In a hollow robot joint a slow wire tube runs inside the fast motor shaft. At the shaft's end, one small part must steady the tube and carry the motor's magnetic encoder ring.

Heights are from a shoulder on the shaft, toward its end:

- Shaft end: Ø30.98, 9.5 mm long, up to 3,590 rpm.
- Ball bearing for the tube: 25 × 32 × 4 mm, from 10 to 14 mm.
- Encoder ring: bore Ø37, seated from 10 to 14 mm, held by two M2 set screws. It needs a stop at 10 mm.
- A standing brake with a Ø43 bore surrounds the part up to 9.5 mm.
- Loads are only the tube's and the ring's own weight. The room is dry.
- Quantity: 2,000 a year.

Bearing and encoder ring sit at the same height, so one thin ring can serve both: the bearing inside, the encoder outside. Turning both seats and the bore on one axis keeps their run-out small.

The lower 10 mm have a Ø31 bore, bonded to the shaft over 9.5 mm. With so little load no thread or key is needed. Above, the bore opens to Ø32.02 for the bearing, and the step of about 0.5 mm stops its outer ring. That ring turns with the shaft under the tube's standing weight and would creep in a seat with 0.02 mm play, so it is bonded in too.

Outside, Ø36.96 takes the encoder ring. Below it the sleeve is Ø38, which makes the stop and leaves 2.5 mm all round to the brake. The wall between bearing and encoder ring is about 2.5 mm.

Stainless 303 cuts freely and needs no coating. It is nearly non-magnetic, so it hardly disturbs the encoder's field, and it resists the set screws' points better than aluminium would.

The part in CadQuery (millimetres):

```python
"""Shoulder bearing sleeve. On the rotor shaft's end, it holds the wire tube's bearing and carries the motor's encoder ring. The brake passes over it. The shaft's shoulder, from which the brief counts heights, is at z = 43 here, and the shaft's end is toward +z"""

import cadquery as cq

SLIP = 0.04
PLATE_BOSS = 8
CLOSE_FIT = 0.02
TUBE_BEARING_WIDE = 4

# axes 1 and 2
mouth, bulkhead = 82, 6
spline_wide, race_wide, hat_thick = 14, 24, 3.5
seal_wide, journal = 7, 35
tube_bearing_d = 32
stack, coil_end = 32, 8
brake_high = 20

gear_face = -mouth + seal_wide
race_face = gear_face + spline_wide
hat_face = race_face + race_wide
gear_seat = hat_face + hat_thick
motor_floor = gear_seat + bulkhead
stack_from = motor_floor + 1.5 + coil_end
stack_to = stack_from + stack
deck = stack_to + coil_end + 3
brake_foot = deck + PLATE_BOSS
brake_top = brake_foot + brake_high
sleeve_foot = brake_foot + brake_high / 2
sleeve_top = brake_top + TUBE_BEARING_WIDE
hub_bore = journal - 1
sleeve_seat, ring_seat = tube_bearing_d - 1, hub_bore + 3

bore, bearing, seat = sleeve_seat / 2, (tube_bearing_d + CLOSE_FIT) / 2, (ring_seat - SLIP) / 2
outside = ring_seat / 2 + 0.5

sleeve = (
    cq.Workplane("XZ")
    .polyline([
        (bore, sleeve_foot), (outside, sleeve_foot), (outside, brake_top), (seat, brake_top), (seat, sleeve_top),
        (bearing, sleeve_top), (bearing, brake_top), (bore, brake_top),
    ])
    .close()
    .revolve(360, (0, 0, 0), (0, 1, 0))
    .faces("<Z or >Z")
    .edges()
    .chamfer(0.3)
)

result = sleeve
```
